- Job: ties the flank of an underwater vehicle's lower foam float to the welded tube cage above it.
- Datum: the axis of an M6 screw, where it enters the float's upright flank.
- Cage rail: stainless 316 tube, 22 mm across, level, its axis 36 mm above the datum and 2 mm outboard of the flank. The piece is welded to its underside.
- Float: an M6 insert at the datum. Keep 3 mm free between flank and piece, which shims fill on assembly. The screw has a washer 17 mm across.
- The welded cage may stand up to 1.5 mm off in any direction along the flank.
- Load: when the 78 kg vehicle is dragged sideways on deck, about 95 N at the screw, square to the flank.
- Sea water, always wet in use.
- 24 a year.

The piece has to span 25 mm from the screw up to the rail's underside and take a side load at its far end. I cut it from 3 mm 316 sheet by laser, because it is flat and welds to the rail without a change of metal. It is 20 mm wide. At the weld, 95 N × 25 mm over 30 mm³ gives 79 MPa, well under the yield of about 205 MPa.

The hole is 9 mm for an M6 screw, which gives the 1.5 mm each way that the cage's scatter asks. It is drilled after welding, so the heat cannot move it. Even with the screw fully off centre, the 17 mm washer covers it by 2.5 mm. The lower end is a full radius about the hole, which leaves 5.5 mm of metal beside it and no corner to catch a line.

The part in FreeCAD (millimetres):

```python
"""Side tab. Its screw's axis is the z axis, the rail lies along its upper edge.

y is up and z points away from the float. The face toward the float lies on z = 0, 3 mm outboard of the brief's datum.
"""

import FreeCAD as App
import Part
from FreeCAD import Vector

TUBE_D = 22
TUBE_R = TUBE_D / 2
LOW_RAIL_Z = 64
SIDE_TAB_T = 3
SIDE_TAB_W = 20
SIDE_TAB_Z = 28
SIDE_TAB_HOLE_D = 9
LOW_FLOAT_H = LOW_RAIL_Z - TUBE_R

SIDE_TAB_HOLE = Part.makeCylinder(SIDE_TAB_HOLE_D / 2, SIDE_TAB_T)
SIDE_TAB_RISE = LOW_FLOAT_H - SIDE_TAB_Z

r = SIDE_TAB_W / 2
arc = Part.Arc(Vector(-r, 0, 0), Vector(0, -r, 0), Vector(r, 0, 0)).toShape()
sides = Part.makePolygon([
    Vector(r, 0, 0),
    Vector(r, SIDE_TAB_RISE, 0),
    Vector(-r, SIDE_TAB_RISE, 0),
    Vector(-r, 0, 0),
])
profile = Part.Face(Part.Wire([arc] + sides.Edges))
part = profile.extrude(Vector(0, 0, SIDE_TAB_T))
part = part.cut(SIDE_TAB_HOLE)

result = part
Part.show(result)
```
